Each of the machine's two cartridge filters needs a seat between its head and the shelf that carries it. We need 60 seats a year, two per machine.

Datum: the filter's vertical axis and the shelf's top face. The shelf is 10 mm PVC; it ends 45 mm in front of the axis and 145 mm behind it. The second filter stands 132 mm to the side.

The head is 106 mm across, with a flat base of about 90 mm. The base has four M5 threads, 13 mm deep, at ±32 mm sideways and ±22 mm front to rear; the shelf has matching 5.5 mm holes. The ports' axis lies 19 mm above the base. On the rear port sits a union nut of 50 mm diameter, 108 to 136 mm behind the axis, which has to turn freely above the shelf.

A full filter weighs 45 N, and unscrewing its bowl applies 20 N m about the axis. Etchant may drip here.

The union nut decides the thickness. Its radius is 25 mm and the port is only 19 mm above the base, so with the head straight on the shelf the nut would cut 6 mm into it. A 15 mm pad lifts the nut to 9 mm clear, enough to turn it.

I rout the pad from 15 mm PVC sheet, which withstands etchant drips and can be cemented to the PVC shelf.

It measures 116 x 90 mm. The 90 mm runs from the shelf's front edge to 45 mm behind the axis, as deep as the head's flat base and well short of the nut. At 116 mm wide it leaves 16 mm to the next pad.

Four 5.5 mm holes let M5 screws pass from below. A 35 mm screw goes through 25 mm of shelf and pad and holds 10 mm in the head. The bowl's 20 N m puts 20,000 / (4 x 38.8) = 129 N on each screw.

The part in CadQuery (millimetres):

```python
"""Filter pad."""

import cadquery as cq


def grid(us, vs):
    return [(u, v) for u in us for v in vs]


def about(middle, half):
    return middle - half, middle + half


THICK = 15
COVER_R = 5
CLEAR = {3: 3.4, 4: 4.5, 5: 5.5, 6: 6.6}  # holes for screws
BRACKET_Y = 445
FILTER_Y = 490
FILTER_PAD = (-58, 58, *about(0, FILTER_Y - BRACKET_Y))
FILTER_SCREWS = grid((-32, 32), (-22, 22))

u0, u1, v0, v1 = FILTER_PAD

result = (
    cq.Workplane("XY")
    .center((u0 + u1) / 2, (v0 + v1) / 2)
    .rect(u1 - u0, v1 - v0)
    .extrude(THICK)
    .edges("|Z")
    .fillet(COVER_R)
    .cut(
        cq.Workplane("XY")
        .pushPoints(FILTER_SCREWS)
        .circle(CLEAR[5] / 2)
        .extrude(THICK)
    )
)
```
